Eight battery blocks of 34 kg ride in a cart's tray, four on each side of the centre line, and must not hop about on rough floors. Each block is 260 mm across the cart and 180 mm along it. The two columns stand 20 mm apart, and neighbours in a column 10 mm. Two M10 tie rods rise on the centre line, 190 mm ahead of and behind the middle, each where four blocks meet. The nearest live posts are 18 mm thick, centred 60 mm from the centre line, and a cable 10 mm thick crosses with its centre 272 mm ahead of the middle. Everything goes in through an opening of 560 × 510 mm. Rubber pads go underneath. We need 100 a year.

Live posts close by make a loose steel clamp dangerous, so one bar spans both tie rods. Held at two points it cannot turn, even with a slack nut.

It is 60 mm wide. That bridges the 20 mm gap and rests 20 mm on the blocks at each side, while its edges stay 21 mm from the posts. Each rod pulls down where four blocks meet, so two nuts hold all eight.

The length is 480 mm, 50 mm past each rod. It passes the 510 mm opening flat and ends 27 mm short of the crossing cable.

At 10 mm thick it hardly bends, because the rods pull right beside the edges it presses on. The holes are 11 mm for M10, and the corners are rounded by 10 mm so that they don't cut a cable. It is laser-cut from S235 plate and painted.

CAD program (FreeCAD, mm):

```python
"""Battery clamp."""

import FreeCAD as App
import Part
from FreeCAD import Vector

BLOCK = (260, 180, 250)
BLOCK_GAP = 10
BLOCK_PITCH = BLOCK[1] + BLOCK_GAP
CLAMP_W = 60
CLAMP_T = 10
CLAMP_PAD_L = 100
TIE_Y = (BLOCK_PITCH, -BLOCK_PITCH)
CLEAR = {3: 3.4, 4: 4.5, 5: 5.5, 6: 6.6, 8: 9, 10: 11, 12: 13.5, 16: 17.5, 20: 22}


def rod(d, low, high, centres=((0, 0),)):
    """Upright cylinders."""
    return [Part.makeCylinder(d / 2, high - low, Vector(x, y, low)) for x, y in centres]


holes = TIE_Y
t = CLAMP_T
length = max(holes) - min(holes) + CLAMP_PAD_L

plate = Part.makeBox(CLAMP_W, length, t, Vector(-CLAMP_W / 2, -length / 2, 0))
corners = [e for e in plate.Edges if e.BoundBox.ZLength > t / 2]
plate = plate.makeFillet(10, corners)
plate = plate.cut(rod(CLEAR[10], 0, t, [(0, y) for y in holes]))

result = plate
Part.show(result)
```
